- Role: joins the level slides of a probe positioner to the upright slide that hangs in front of them.
- Datum: stack axis; underside at z = 0; x to the rear.
- Below: a table 60 × 60 mm, centred on the axis, with four M4 threads on a 50 mm square, 6.2 mm deep.
- In front: an upright plate 60 mm wide, its top flush with this part's top. Two M4 × 12 screws come through it at y ±25, 5 mm below the top, with 2.5 mm of its metal under their heads. Its holes for two 3 mm locating pins lie at y ±15.5, 3.5 mm below the top.
- That plate hangs past a fixed slide, which ends at x −30 with screw heads 1.2 mm proud. Travel brings it back by 10.5 mm; it must never touch.
- Load at the front joint: 0.41 N m from slide and arm, forward and down.
- The joint must stay tight and square. 400 a year.

Squareness decides this part: its underside and front end set the upright slide. It is milled from steel C45, and those two faces are ground square to each other.

The plate is 73 mm long, so it overhangs the table by 13 mm. Travel takes 10.5 mm and the screw heads 1.2 mm, which leaves 1.3 mm.

A thickness of 14 mm puts the front screws 8.5 mm above the lower edge of the joint. Each then carries 0.41 N m / 8.5 mm / 2 = 24 N. It also hides the four M4 heads on top, in 5 mm counterbores.

The front threads begin behind a 4.5 mm relief. The screws still engage by 5 mm, but stretch over 7 mm instead of 2.5, so they lose less of their tension if the joint settles.

Two holes, reamed under size to 2.98 mm, take pressed dowels.

The model, in CadQuery:

```python
"""Top plate."""

import cadquery as cq


class Screw:
    """An ISO 4762 size with its holes."""

    def __init__(self, d, pitch, clear, bore):
        self.d = d
        self.pitch = pitch
        self.clear = clear
        self.bore = bore


M4 = Screw(4, 0.7, 4.5, 8)
CORNER = 0.5
REAM_STOCK = 0.2
STAGE = 60
HALF = STAGE / 2
MOUNT = 25  # stack joints: four M4 on a square of 50
Z_MOUNT_RELIEF, Z_MOUNT_THREAD = 4.5, 10.6
DOWEL_D = 3
DOWEL_SEAT_D, DOWEL_SEAT_DEPTH, DOWEL_DRILL_DEPTH = 2.98, 5.5, 6.5  # reamed under size for the press fit
Z_DOWEL_X = -26.5
Z_DOWEL_Y = 15.5
TOP_L, TOP_H, TOP_EDGE, TOP_SCREW_SEAT = 73, 14, 0.5, 9
TOP_FRONT = HALF - TOP_L
SIDES = (-1, 1)
MOUNTS = [(i * MOUNT, j * MOUNT) for i in SIDES for j in SIDES]


def drilled(body, points, d, depth):
    """Blind holes in the front face, at (y, z) points."""
    front = cq.Workplane("YZ", origin=(TOP_FRONT, 0, 0))
    return body.cut(front.pushPoints(points).circle(d / 2).extrude(depth))


def tapped(body, points, size, depth):
    """Blind threads; the tap drill goes two pitches deeper."""
    body = drilled(body, points, size.d, depth)
    return drilled(body, points, size.d - size.pitch, depth + 2 * size.pitch)


TOP_FRONT_HOLES = [(side * MOUNT, TOP_H - HALF + MOUNT) for side in SIDES]
TOP_FRONT_DOWELS = [(side * Z_DOWEL_Y, TOP_H - HALF - Z_DOWEL_X) for side in SIDES]

blank = (
    cq.Workplane("XY", origin=(HALF - TOP_L / 2, 0, 0))
    .box(TOP_L, STAGE, TOP_H, centered=(True, True, False))
    .edges("|Z")
    .chamfer(CORNER)
    .faces("<Z or >Z")
    .edges()
    .chamfer(TOP_EDGE)
)

top = (
    blank.faces(">Z")
    .workplane(origin=(0, 0, TOP_H))
    .pushPoints(MOUNTS)
    .cboreHole(M4.clear, M4.bore, TOP_H - TOP_SCREW_SEAT)
)
top = tapped(top, TOP_FRONT_HOLES, M4, Z_MOUNT_THREAD)
top = drilled(top, TOP_FRONT_HOLES, M4.clear, Z_MOUNT_RELIEF)
top = drilled(top, TOP_FRONT_DOWELS, DOWEL_SEAT_D, DOWEL_SEAT_DEPTH)
top = drilled(top, TOP_FRONT_DOWELS, DOWEL_D - REAM_STOCK, DOWEL_DRILL_DEPTH)

result = top
```
